The welding wire on our robot sits on an open spool at knee height. I want a guard round it that keeps sleeves and spatter off but shows how much wire is left.

Datum is the spindle's axis and the steel bracket face behind the spool. On that face stands the spindle's flange, 70 mm across and 10 thick, then a disc of 286 mm, then the spool: 270 mm across, from 11.5 to 111.5 mm out. Spools go on and off from the front. The wire leaves to an eye 226 mm from the axis, 68 mm out, 39° above level toward the rear. The bracket has four M4 threads on a 96 mm circle, the first one level; bought bushes with 7 mm shanks and rubber faces go with them. The guard carries nothing but knocks. 300 a year, no money for an injection mould.

Clear and tough means polycarbonate, and 300 a year without a mould means vacuum forming over a raised tool. The guard is an open cup, 111 mm deep, so its rim ends level with the spool's front. The sides lean out by 3° to release from the tool, and the bottom corner is rounded to 6 mm. Sheet 3 mm thick stretches to about 2.1.

At its narrowest it is 332 mm across outside, which leaves about 20 mm round the disc. The side wall is routed away from 40° below level at the rear to 69° above, down to a 6 mm lip. The wire crosses there at any coil size, and a hand fits in to thread it.

The 73 mm centre hole clears the spindle's flange, so the spool's weight never goes through plastic. The four fixing holes are 8 mm round 7 mm bushes, which lets the guard grow when warm without cracking at the screws.

The model, in build123d:

```python
"""Spool guard."""

from collections import namedtuple
from math import asin, atan2, cos, degrees, dist, pi, radians, sin, tan
from build123d import *

LEAD_IN = 0.5
GUARD_R, GUARD_T, GUARD_W, GUARD_LIP, GUARD_FROM, GUARD_TO = 169, 2.1, 111, 6, 69, 320
PITCH = {3: 0.5, 4: 0.7, 5: 0.8, 6: 1.0, 8: 1.25, 10: 1.5, 12: 1.75, 16: 2.0}
GROUND = Location()
CENTRE = (0, 0)


def spot(axis, level, at=CENTRE):
    """The point at a level along an axis; at is (y, z) for x, (x, z) for y and (x, y) for z."""
    u, v = at
    return Vector({"x": (level, u, v), "y": (u, level, v), "z": (u, v, level)}[axis])


def facing(way, level=0, at=CENTRE, turn=0):
    """A frame whose z points along way ("+y", "-x", ...), turned about it."""
    axis = way[1]
    plane = Plane(spot(axis, level, at), x_dir=spot(axis, 0, (1, 0)), z_dir=spot(axis, int(way[0] + "1")))
    return plane.location * Rot(0, 0, turn)


def polar(radius, angle, about=CENTRE):
    return about[0] + radius * cos(radians(angle)), about[1] + radius * sin(radians(angle))


def ring(diameter, count, start=0, about=CENTRE):
    return [polar(diameter / 2, start + 360 * k / count, about) for k in range(count)]


def corners(*points):
    """An outline from a counter-clockwise polygon (u, v, corner radius).

    An outline is the list of circles (u, v, r) that it wraps; r is negative at a hollow corner."""
    circles = []
    for k, (u, v, r) in enumerate(points):
        before, after = points[k - 1], points[(k + 1) % len(points)]
        heading = atan2(v - before[1], u - before[0])
        swing = (atan2(after[1] - v, after[0] - u) - heading + pi) % (2 * pi) - pi
        r = r if swing > 0 else -r
        circles.append((*polar(r / cos(swing / 2), degrees(heading + swing / 2) + 90, (u, v)), r))
    return circles


def tangents(outline):
    """The direction, in degrees, from each circle's centre to where the outline leaves it."""
    pairs = zip(outline, outline[1:] + outline[:1])
    return [degrees(atan2(b[1] - a[1], b[0] - a[0]) - asin((b[2] - a[2]) / dist(a[:2], b[:2]))) - 90 for a, b in pairs]


def profile(outline):
    """The face inside an outline: arcs joined by tangent lines."""
    if len(outline) == 1:
        return Face(Wire.make_circle(outline[0][2], Plane(outline[0][:2])))
    leave, edges = tangents(outline), []
    for k, (u, v, r) in enumerate(outline):
        nu, nv, nr = outline[(k + 1) % len(outline)]
        if r:
            swing = (leave[k] - leave[k - 1]) % 360 - (360 if r < 0 else 0)
            edges.append(Edge.make_three_point_arc(*(polar(r, leave[k - 1] + swing * t, (u, v)) for t in (0, 0.5, 1))))
        edges.append(Edge.make_line(polar(r, leave[k], (u, v)), polar(nr, leave[k], (nu, nv))))
    return Face(Wire(edges))


def prism(axis, start, end, outline, draft=0, edge=0):
    """An outline extruded along an axis, narrowing by its draft, with the far edge rounded."""
    way = ("+" if end > start else "-") + axis
    if way in ("-x", "+y", "-z"):
        outline = [(u, -v, r) for u, v, r in reversed(outline)]
    face = profile(outline)
    with BuildPart() as part:
        extrude(face if face.normal_at().Z > 0 else -face, abs(end - start), taper=draft)
        if edge:
            fillet(part.faces().sort_by(Axis.Z)[-1].edges(), edge)
    return part.part.moved(facing(way, start))


def revolved(outline):
    """An outline in (radius, z), revolved about z."""
    with BuildPart() as part:
        revolve(Plane.XZ * profile(outline), Axis.Z)
    return part.part


Cut = namedtuple("Cut", "kind name axis mouth floor size at cored frame", defaults=[[CENTRE], 0, GROUND])


def way_of(cut):
    return ("+" if cut.mouth > cut.floor else "-") + cut.axis


def tap_drill(size):
    return round(size - PITCH[size] + 0.01, 1) if size != 12 else 10.2


def seam_groove(cut):
    """What a slitting saw takes as its centre follows an arc through three places."""
    with BuildPart() as part:
        with BuildSketch(Plane.XY.offset(cut.mouth)):
            SlotArc(Edge.make_three_point_arc(*cut.at), cut.size)
        extrude(amount=cut.floor - cut.mouth)
    return part.part


def cutters(cut):
    """The solids that one machined feature takes away."""
    if cut.kind == "seam":
        return [seam_groove(cut)]
    if isinstance(cut.size, list):
        return [prism(cut.axis, cut.mouth, cut.floor, cut.size).moved(cut.frame)]
    depth, r = abs(cut.mouth - cut.floor), cut.size / 2
    wall = [(0, -depth), (r, -depth), (r, 0)]
    if cut.kind == "fit":
        wall[2:] = [(r, -LEAD_IN), (r + LEAD_IN, 0)]
    if cut.kind == "gauge":
        wall[0] = (0, -depth - r * tan(radians(25)))
    if cut.kind in ("tap", "pin"):
        core, deep = (tap_drill(cut.size) / 2, depth + 2 * PITCH[cut.size]) if cut.kind == "tap" else (r - 0.1, depth + 1)
        wall[:1] = [(0, -deep - core * tan(radians(20))), (core, -deep), (core, -depth)]
    tool = revolved([(*p, 0) for p in [*wall, (0, 0)]])
    return [tool.moved(cut.frame * facing(way_of(cut), cut.mouth, at)) for at in cut.at]


def features(cuts):
    return [tool for cut in cuts for tool in cutters(cut)]


SPINDLE_FLANGE_D = 70
GUARD_CIRCLE = 96
GUARD_HOLE = 8
GUARD_DRAFT = 3
GUARD_MOUTH = corners((*polar(GUARD_R + 30, GUARD_TO), 0), (*polar(2 * GUARD_R + 30, (GUARD_FROM + GUARD_TO) / 2 - 180), 0), (*polar(GUARD_R + 30, GUARD_FROM), 0), (0, 0, 0))
GUARD_CUTS = [
    Cut("face", "wire outlet", "z", GUARD_W, GUARD_LIP, GUARD_MOUTH),
    Cut("bore", "centre hole", "z", GUARD_T + 0.5, -0.5, SPINDLE_FLANGE_D + 3),
    Cut("bore", "bush holes", "z", GUARD_T + 0.5, -0.5, GUARD_HOLE, ring(GUARD_CIRCLE, 4)),
]


def guard_cup(wall, height=GUARD_W):
    """The guard's outside, or what lies a wall inside it."""
    low, high = (GUARD_R - wall + (z - GUARD_W / 2) * tan(radians(GUARD_DRAFT)) for z in (wall, height))
    return revolved(corners((0, wall, 0), (low, wall, GUARD_LIP - wall), (high, height, 0), (0, height, 0)))


with BuildPart() as part:
    add(guard_cup(0))
    add([guard_cup(GUARD_T), *features(GUARD_CUTS)], mode=Mode.SUBTRACT)

result = part.part
```
